A servo motor reads its shaft angle from a small magnet that turns in front of a sensor chip. This piece carries the magnet on the shaft's tail. Distances are from the step where the tail begins, in mm.

- Tail: 7.97 across, 7 long, with a flat 3.5 from the axis that runs from 1 to the end. The step behind it is 14 across.
- Magnet: disc 10 × 2.5, magnetised across its diameter, glued in and facing the chip.
- Chip face: at 13.3. The sensor wants a gap of about 1.3.
- Fixed posts stand round it from radius 14.5 outward.
- The magnet must not slip against the shaft as the motor reverses, up to 3000 rpm and about 110 °C.
- Nothing near the magnet may distort its field.
- The hub must come off again with hand tools.

20,000 a year.

With the chip at 13.3 mm and a gap of 1.3 mm, the magnet's face belongs at 12 mm, and that fixes the hub's length. Brass C360 leaves the field alone and cuts quickly on a bar lathe.

The body is 16 mm across, which leaves 6.5 mm to the posts. An 8 mm bore, 8 mm deep, takes the tail, so the hub seats on the step with 1 mm free beyond the tail's tip. At the other end a pocket 10.1 mm across and 2.5 mm deep sets the magnet flush. A 5 mm hole joins the two.

Two M3 cross holes, 4 mm from the step and 120° apart, take set screws. One bears on the flat and stops the hub from slipping round; the other bears on the round. The 4 mm wall gives them thread enough. They are of A2 stainless steel, since plain steel so near the magnet would bend its field, and go in with low-strength threadlocker, so that reversing doesn't shake them loose. A hex key still turns them, and loosening both frees the hub.

CAD program (FreeCAD, mm):

```python
"""Magnet hub."""

import FreeCAD as App
import Part
from FreeCAD import Vector
from math import cos, radians, sin

TAIL_D = 8
TAIL_L = 7
MAGNET_HUB_D, MAGNET_HUB_L, SET_SCREW_ANGLES = 16, 12, (90, 210)
HUB_BORE_L, HUB_HOLE = 8, 5
SENSE_MAGNET = (10, 2.5)


def polar(r, angle):
    return r * cos(radians(angle)), r * sin(radians(angle))


HUB_POCKET_D = SENSE_MAGNET[0] + 0.1
SET_SCREW_Z = TAIL_L / 2 + 0.5

r, bore, pocket, floor = MAGNET_HUB_D / 2, TAIL_D / 2, HUB_POCKET_D / 2, MAGNET_HUB_L - SENSE_MAGNET[1]
part = Part.makeCylinder(r, MAGNET_HUB_L)
part = part.cut(Part.makeCylinder(HUB_HOLE / 2, MAGNET_HUB_L))
part = part.cut(Part.makeCylinder(bore, HUB_BORE_L))
part = part.cut(Part.makeCylinder(pocket, SENSE_MAGNET[1], Vector(0, 0, floor)))

# Rims of both end faces
rims = [e for e in part.Edges
        if abs(e.CenterOfMass.z) < 1e-3 or abs(e.CenterOfMass.z - MAGNET_HUB_L) < 1e-3]
part = part.makeChamfer(0.3, rims)

for angle in SET_SCREW_ANGLES:
    part = part.cut(Part.makeCylinder(1.5, MAGNET_HUB_D, Vector(0, 0, SET_SCREW_Z), Vector(*polar(1, angle), 0)))

result = part
Part.show(result)
```
